- Holds the far end of a cart's steering spring, and eases it when turned half a turn by a hand lever.
- Datum: shaft axis; angles from the spring's line, pointing away from the spring.
- Shaft: 16 mm with two flats 12 apart, and an M6 end screw with a 25 mm washer.
- Spring: hooked on a 12 mm pin at radius 55. It pulls up to 400 N when taut, in a plane 28 mm beside the crank's face.
- Stops: two screw heads, 13 mm across, centred on radius 40 at 37.5 and 162.5 degrees. The crank must rest 10 degrees off the spring's line at both ends.
- Turning torque: about 17 N m at most.
- Under a cover, dry. 300 a year.

The spring pulls beside the crank, not in its plane, so the plate is bent sideways: 400 N x 32 mm to its middle is 12.8 N m. In 8 mm S235 the section beside the pin's hole, 11.8 mm of metal, sees 102 MPa. In 5 mm it would see about 250, past yield.

The stops set the width. An edge that meets a 13 mm head 27.5 degrees off the arm's line lies 40 sin 27.5 - 6.5 = 12 mm from that line, so the arm is 24 wide.

Round the shaft it widens to 30 mm, which leaves metal beside the hole. That hole has two flats 12.2 apart and carries the torque without a key. The pin's hole is 12.2, for a pin that is welded in.

One laser cut gives the whole outline, and zinc plating protects it.

The model, in CadQuery:

```python
"""Release crank."""

import cadquery as cq

LEVER_T = 8
RELEASE_R = 55
RELEASE_W = 24
RELEASE_D = 16
RELEASE_FLATS = 12
SPRING_PIN_D = 12

arm_length = RELEASE_R + RELEASE_W / 2

arm = (
    cq.Workplane("XY")
    .center(arm_length / 2, 0)
    .rect(arm_length, RELEASE_W)
    .extrude(LEVER_T)
    .edges("|Z")
    .fillet(10)
)

shaft = (
    cq.Workplane("XY")
    .circle(RELEASE_D / 2 + 0.05)
    .extrude(LEVER_T)
    .intersect(cq.Workplane("XY").rect(RELEASE_W, RELEASE_FLATS + 0.2).extrude(LEVER_T))
)

spring_pin = (
    cq.Workplane("XY")
    .center(RELEASE_R, 0)
    .circle((SPRING_PIN_D + 0.2) / 2)
    .extrude(LEVER_T)
)

crank = (
    cq.Workplane("XY")
    .circle(RELEASE_W / 2 + 3)
    .extrude(LEVER_T)
    .union(arm)
    .cut(shaft)
    .cut(spring_pin)
)

result = crank
```
